Design the pan in which a rotor collects 40 to 40.6 mm balls and pushes them into a column. Datum: the rotor's axis and the tops of four support posts, at (±72, 42), (-66, -51) and (56, -68) mm; the column is towards -y.

- Rotor: radius 72.5, underside at 16.5 high, ball centres on radius 52.5, clockwise from above, up to 1.05 N m.
- Gear motor, hanging below: face at 29.5 high, boss 12 mm, gearbox 37 mm with its middle at y = -7, three M3 holes at 30°, 150° and 270° on a 31 mm circle round that middle.
- Column mouth: x = 0, floor 1.7 high. The housing wall before it begins at y = -110; its notch's sill is 2.3 high.
- Deflector: two screws from below, at (9.3, -38.9) and (-3.4, -59.2).
- Outlet guard: seat 45.5 high, screws on radius 79.5, at 24° and 110° clockwise from +x.
- Bowl neck: inside radius 73.6, lower end 61.5 high.

Indoor use; 12,000 a year.

The pan has to carry the motor, form the balls' track and turn them towards the column, so one ABS moulding does all three.

The motor hangs in a hollow tower of 28.6 mm radius. Its gearbox reaches 7 + 18.5 = 25.5 mm from the axis, which leaves about 0.8 mm inside. The outer wall stands at 74.2 mm, so the track is 45.6 mm wide at the floor and the rotor clears the wall by at least 1.8 mm.

The outlet is 43 mm wide. It leaves the ball circle as a tangent and bends at 45 mm radius onto the column's plane, so balls meet no corner. The 2.5 mm floor puts them 0.2 mm above the sill and 0.8 mm above the column's floor, so each step leads down.

Walls taper from 3 mm at the floor to 1.7 mm at the rim, because both faces have 0.6° of draft. The rim is cut down where the guard lies. Four ears take the motor's reaction, about 1.05 / (4 × 0.083) = 3 N each.

The part in FreeCAD (millimetres):

```python
"""Feeder pan. Its underside, which stands on the support posts, is at z = 41.5; the brief's heights count from there."""

import FreeCAD as App
import Part
from FreeCAD import Vector
from math import atan2, cos, degrees, hypot, radians, sin, tan

DRAFT = 1
FINE = 0.6
COVE, ROOT_R = 1, 0.6  # radii of inside corners: between walls; at the roots of ribs and bosses
PILOT, CLEAR = 2.3, 3.2  # holes for 2.9 thread-forming screws
BASE_FRONT = -113
BASE_WALL = 3
FLOOR_Z, PAN_FLOOR, PAN_R, PAN_WALL, PAN_TOP = 44, 2.5, 74.2, 3, 103
TRACK_R, EXIT_ANGLE, EXIT_BEND, OUTLET_HALF = 52.5, -32, 45, 21.5
TOWER_R, FEED_FACE_Z = 28.6, 71
FEED_OFFSET = 7
FEED_RING = 31
PAN_SCREWS = [(72, 42), (-72, 42), (-66, -51), (56, -68)]
GUARD_Z = 87
GUARD_FROM = -18
GUARD_TO = -116
GUARD_SCREW_R = 79.5
RAIL_SCREWS = [(28.5, -28), (28.5, -52)]
O = Vector(0, 0, 0)
Z = Vector(0, 0, 1)


def lean(depth, draft=FINE):
    return depth * tan(radians(draft))


def polar(r, angle, centre=(0, 0)):
    return centre[0] + r * cos(radians(angle)), centre[1] + r * sin(radians(angle))


def peg(at, way, d, length, draft=FINE):
    """A boss, pin or hole of diameter d at its root."""
    return Part.makeCone(d / 2, d / 2 - lean(length, draft), length, Vector(*at), way)


def pilot(at, way, d, depth, draft=FINE):
    """A screw's or pin's hole with its lead-in."""
    return peg(at, way, d, depth, draft).fuse(Part.makeCone(d / 2 + 0.4, d / 2 - 0.1, 0.5, Vector(*at), way))


def topped(solid, radius, end=-1):
    """The solid with the edges of one end face rounded."""
    face = sorted(solid.Faces, key=lambda f: f.CenterOfMass.z)[end]
    return solid.makeFillet(radius, face.Edges)


def leaning_block(y0, z0, y1, z1, far):
    """A long block along x; one side leans from (y0, z0) to (y1, z1), the other is upright at y = far."""
    points = [Vector(-100, y, z) for y, z in ((y0, z0), (y1, z1), (far, z1), (far, z0), (y0, z0))]
    return Part.Face(Part.makePolygon(points)).extrude(Vector(200, 0, 0))


def outlet(half, start, end):
    """The outlet: a tangent to the balls' track that bends onto the column's plane. It narrows from z = start to end."""
    tip = half - lean(abs(end - start))
    points = [Vector(TRACK_R + s, 0, z) for s, z in ((-half, start), (half, start), (tip, end), (-tip, end), (-half, start))]
    section = Part.Face(Part.makePolygon(points))
    length = TRACK_R / tan(radians(-EXIT_ANGLE)) - EXIT_BEND * tan(radians(-EXIT_ANGLE / 2))
    way = Vector(0, -length, 0)
    straight = section.extrude(way)
    bend = section.translated(way).revolve(Vector(TRACK_R + EXIT_BEND, -length, 0), Z, -EXIT_ANGLE)
    return straight.fuse(bend).removeSplitter().rotated(O, Z, EXIT_ANGLE)


def ear(x, y, width):
    """A flat ear with a round end about (x, y), its root inside the pan."""
    r, h = hypot(x, y), width / 2
    a, b, c, d = Vector(0.84 * r, -h, low), Vector(r, -h, low), Vector(r, h, low), Vector(0.84 * r, h, low)
    wire = Part.Wire([
        Part.LineSegment(a, b).toShape(),
        Part.Arc(b, Vector(r + h, 0, low), c).toShape(),
        Part.LineSegment(c, d).toShape(),
        Part.LineSegment(d, a).toShape(),
    ])
    return Part.Face(wire).extrude(Vector(0, 0, PAN_FLOOR)).rotated(O, Z, degrees(atan2(y, x)))


GUARD_SCREWS = [polar(GUARD_SCREW_R, a) for a in (GUARD_FROM - 6, GUARD_TO + 6)]
DEFLECTOR_SCREWS = [App.Rotation(Z, EXIT_ANGLE).multVec(Vector(x, y, 0)) for x, y in RAIL_SCREWS]
FEED_SCREWS = [polar(FEED_RING / 2, a, (0, -FEED_OFFSET)) for a in (30, 150, 270)]


def pan_hollows():
    """The tower's inside and the posts' corings, open to the underside."""
    low = FLOOR_Z - PAN_FLOOR
    return [topped(peg((0, 0, low), Z, 2 * (TOWER_R - 2), FEED_FACE_Z - low), ROOT_R), *(peg((x, y, low), Z, 4.2, GUARD_Z - 10 - low) for x, y in GUARD_SCREWS)]


low, mouth = FLOOR_Z - PAN_FLOOR, BASE_FRONT + BASE_WALL + 0.5
pan = peg((0, 0, low), Z, 2 * (PAN_R + PAN_WALL), PAN_TOP - low)

outlet_top = GUARD_Z - 6
spout = outlet(OUTLET_HALF + PAN_WALL - 0.2, low, outlet_top)
spout = spout.cut(leaning_block(mouth, low, mouth + lean(outlet_top - low), outlet_top, mouth - 20))
pan = pan.fuse(spout).removeSplitter()

# the gap in the wall for the guard
inset = lean(PAN_TOP + 1 - GUARD_Z, DRAFT)
gap = leaning_block(inset, GUARD_Z, 0, PAN_TOP + 1, 100).rotated(O, Z, GUARD_TO - 1)
gap = gap.common(leaning_block(-inset, GUARD_Z, 0, PAN_TOP + 1, -100).rotated(O, Z, GUARD_FROM + 12))
pan = pan.cut(gap)

for x, y in GUARD_SCREWS:
    post = peg((x, y, low), Z, 7.6, GUARD_Z - low)
    pan = pan.fuse(post.rotated(Vector(x, y, 0), Z, degrees(atan2(-y, -x))))  # seam inside the pan's wall
pan = pan.removeSplitter()

# where posts and outlet meet the wall
corners = []
for e in pan.Edges:
    c = e.CenterOfMass
    if FLOOR_Z + 10 < c.z < GUARD_Z - 10 and (-83 < c.y < -70 or -40 < c.y < -20):
        corners.append(e)
pan = pan.makeFillet(COVE, corners)

for x, y in GUARD_SCREWS:
    pan = pan.cut(pilot((x, y, GUARD_Z), -Z, PILOT, 11))
for x, y in PAN_SCREWS:  # ears
    pan = pan.fuse(ear(x, y, 10))
pan = pan.removeSplitter()

depth = PAN_TOP - FLOOR_Z
pan = pan.cut(topped(peg((0, 0, PAN_TOP), -Z, 2 * (PAN_R + lean(depth)), depth), PAN_FLOOR / 2, end=0))
pan = pan.cut(topped(outlet(OUTLET_HALF + lean(depth), PAN_TOP, FLOOR_Z), PAN_FLOOR / 2, end=0))
pan = pan.removeSplitter()

# the tower, rounded into the floor
pan = pan.fuse(topped(peg((0, 0, low), Z, 2 * TOWER_R, FEED_FACE_Z + 2 - low), 1.5)).removeSplitter()
root = [
    e for e in pan.Edges
    if isinstance(e.Curve, Part.Circle)
    and abs(e.Curve.Radius - TOWER_R) < 0.1
    and abs(e.CenterOfMass.z - FLOOR_Z) < 0.1
]
pan = pan.makeFillet(PAN_FLOOR / 2, root)

for hollow in pan_hollows():
    pan = pan.cut(hollow)

pan = pan.cut(Part.makeCylinder(12.3 / 2, 2, Vector(0, 0, FEED_FACE_Z)))
for x, y in FEED_SCREWS:
    pan = pan.cut(Part.makeCylinder(3.4 / 2, 2, Vector(x, y, FEED_FACE_Z)))
for x, y in PAN_SCREWS + [(p.x, p.y) for p in DEFLECTOR_SCREWS]:
    pan = pan.cut(Part.makeCylinder(CLEAR / 2, PAN_FLOOR, Vector(x, y, low)))

result = pan.removeSplitter()
Part.show(result)
```
